- Two of these, back to back, form the wheel of a robot joint's worm gear.
- Worm: polished steel, one right-hand start, module 1.5, pitch diameter 14 mm, 31 mm from the wheel's axis. Ratio 32:1.
- Hubs: one on each side, their faces 10 mm apart. Each has three pegs, 3.4 mm across, on a 31 mm circle; the six pegs stand 60 degrees apart and reach 8 mm in from their hub's face.
- A 20 mm axle goes through the middle without driving the wheel directly.
- Peak torque on the pair 5 N m, at up to 20 rpm; it may all leave through one hub.
- The wheel may sink by 0.25 mm along its axis and must not jam.
- Backlash 0.15 mm. No lubricant.
- Yearly need: 3,000 halves.

A straight-toothed wheel would meet the worm at a point. These teeth follow the surface that the worm sweeps, so they bear along a line. Such a wheel is narrowest at its middle and would lock in a mould; split there, each 5 mm half draws freely. One flank runs straight for the first 2 mm for the same reason.

Acetal slides dry on polished steel. At 5 N m the pair carries 5 / 0.024 = 208 N, or roughly 38 MPa at the root if one tooth takes it all; wear is to be tested. The flanks are relieved by 0.04 mm toward the face, so the wheel can sink without wedging.

Six 3.35 mm holes grip the pegs. When one hub takes all the torque, each of its three pegs carries 5 / 0.0155 / 3 = 108 N. A 2 mm web joins hub and rim. The bore is 20.6 mm, clear of the axle.

The model, in FreeCAD:

```python
"""Worm wheel half."""

import math

import FreeCAD as App
import Part
from FreeCAD import Vector

OFFSET = 31  # wheel axis to worm axis
WHEEL_M, WHEEL_Z, WHEEL_OD, GEAR_W, PRESSURE = 1.5, 32, 52, 10, 20
BACKLASH = 0.15  # play between the worm's thread and the teeth, at the pitch circle
CROWNING = 0.04  # relief of each flank at the wheel's faces, which lets the wheel sink by its end play
WORM_D = 2 * OFFSET - WHEEL_M * WHEEL_Z
WORM_TIP = WORM_D + 2 * WHEEL_M
LEAD = math.pi * WHEEL_M
PEG = 3.4
PEG_R = 15.5
PEG_PRESS = 0.05
TOOTH = 360 / WHEEL_Z
PROFILE = 20
AXLE_PLAY = 0.15
WALL = 2
DRAFT = 0.6
HUB_BORE_R = 12.5

ORIGIN, AXIS_Z = Vector(0, 0, 0), Vector(0, 0, 1)


def lean(height):
    return height * math.tan(math.radians(DRAFT))


def pin(d, z0, z1):
    """A round boss or hole with draft: d across at z0, narrower toward z1."""
    return Part.makeCone(d / 2, d / 2 - lean(z1 - z0), z1 - z0, Vector(0, 0, z0))


def peg_holes():
    hole = Part.makeCylinder((PEG - PEG_PRESS) / 2, GEAR_W, Vector(PEG_R, 0, -GEAR_W / 2))
    return [hole.rotated(ORIGIN, AXIS_Z, k * 60) for k in range(6)]


def gear_hub(bore, outside):
    """The middle of the wheel: a tube and six bosses for the hubs' pegs."""
    face = GEAR_W / 2
    outline = Part.makePolygon([
        Vector(bore, 0, 0),
        Vector(bore + lean(face), 0, face),
        Vector(outside - lean(face), 0, face),
        Vector(outside, 0, 0),
        Vector(bore, 0, 0),
    ])
    tube = Part.Face(outline).revolve(ORIGIN, AXIS_Z, 360)
    # on the -x side, the seam of the boss is buried in the tube
    boss = pin(PEG + 2.4, 0, face).translated(Vector(-PEG_R, 0, 0))
    return [tube] + [boss.rotated(ORIGIN, AXIS_Z, k * 60) for k in range(6)]


def tooth_gap(z):
    """What the worm's thread sweeps out of the wheel at height z as the two roll on each other; it opens toward -y."""
    r, slope, rise = WHEEL_M * WHEEL_Z / 2, math.tan(math.radians(PRESSURE)), LEAD / (2 * math.pi)

    def reach(radius, h):  # from the worm's axis toward the wheel
        return math.sqrt(max(radius ** 2 - h ** 2, 0))

    def thread(y, h, side):
        half = LEAD / 4 + BACKLASH / 2 + CROWNING * (2 * h / GEAR_W) ** 2 - (math.hypot(y, h) - WORM_D / 2) * slope
        return side * half + rise * math.atan2(h, y)

    def contact(y, h, side):
        at = (y - WORM_D / 2) / (side * slope * y / math.hypot(y, h) + rise * h / (y ** 2 + h ** 2))
        turn = App.Rotation(AXIS_Z, math.degrees((thread(y, h, side) - at) / r))
        return turn.multVec(Vector(at, y - OFFSET, z))

    root, flanks, roots, curves = WORM_TIP / 2 + WHEEL_M / 4, [], [], []
    for side, h in ((-1, z), (1, max(z, 2))):  # one flank runs straight for 2 mm, so that it leaves the mould
        tip, edge = reach(WORM_TIP / 2, h), min(OFFSET - reach(WORM_D / 2 - WHEEL_M, h), WHEEL_OD / 2) + 0.3
        for k in range(200):
            span = k / 50
            p = contact(tip - span, h, side)
            if math.hypot(p.x, p.y) > edge:
                break
        flank = [contact(tip - k * span / 3, h, side) for k in range(4)]
        curve = Part.BSplineCurve()
        curve.interpolate(Points=flank, Parameters=[0.0, 1.0, 2.0, 3.0])
        curves.append(curve.toShape())
        flanks.append(flank)
        roots.append(Vector((flank[0].x + thread(reach(root, h), h, side)) / 2, reach(root, z) - OFFSET, z))
    bottom = Part.makePolygon([flanks[0][0], roots[0], roots[1], flanks[1][0]])
    mouth = Part.LineSegment(flanks[1][-1], flanks[0][-1]).toShape()
    return Part.Wire([curves[0]] + bottom.Edges + [curves[1], mouth])


WHEEL_RIM = WHEEL_M * (WHEEL_Z / 2 - 1.25) - WALL


def make_worm_wheel_half():
    """Two of these, back to back on the hubs' pegs, are a throated wheel that bears on the worm along a line."""
    face, tip = GEAR_W / 2, WHEEL_OD / 2
    gap = Part.makeLoft([tooth_gap(k * (face + 0.2) / 5 - 0.1) for k in range(6)], True, False, False, 8)
    gaps = [gap.rotated(ORIGIN, AXIS_Z, (k + 0.5) * TOOTH) for k in range(WHEEL_Z)]

    throat = WORM_D / 2 - WHEEL_M
    throat_top = math.sqrt(throat ** 2 - (OFFSET - tip) ** 2)
    middle = math.asin(throat_top / throat) / 2
    start, end = Vector(tip, 0, throat_top), Vector(OFFSET - throat, 0, 0)
    outline = Part.makePolygon([
        start,
        Vector(tip, 0, face),
        Vector(WHEEL_RIM + 1, 0, face),
        Vector(WHEEL_RIM, 0, WALL),
        Vector(HUB_BORE_R, 0, WALL),
        Vector(HUB_BORE_R, 0, 0),
        end,
    ])
    arc = Part.Arc(end, Vector(OFFSET - throat * math.cos(middle), 0, throat * math.sin(middle)), start).toShape()
    rim = Part.Face(Part.Wire(outline.Edges + [arc])).revolve(ORIGIN, AXIS_Z, 360)
    rim = rim.rotated(ORIGIN, AXIS_Z, TOOTH / 2)  # the seam falls in a tooth gap

    # one half of the wheel
    wheel = rim.fuse(gear_hub(PROFILE / 2 + 2 * AXLE_PLAY, HUB_BORE_R + 0.9)).removeSplitter()
    return wheel.cut(gaps + peg_holes())


result = make_worm_wheel_half()
Part.show(result)
```
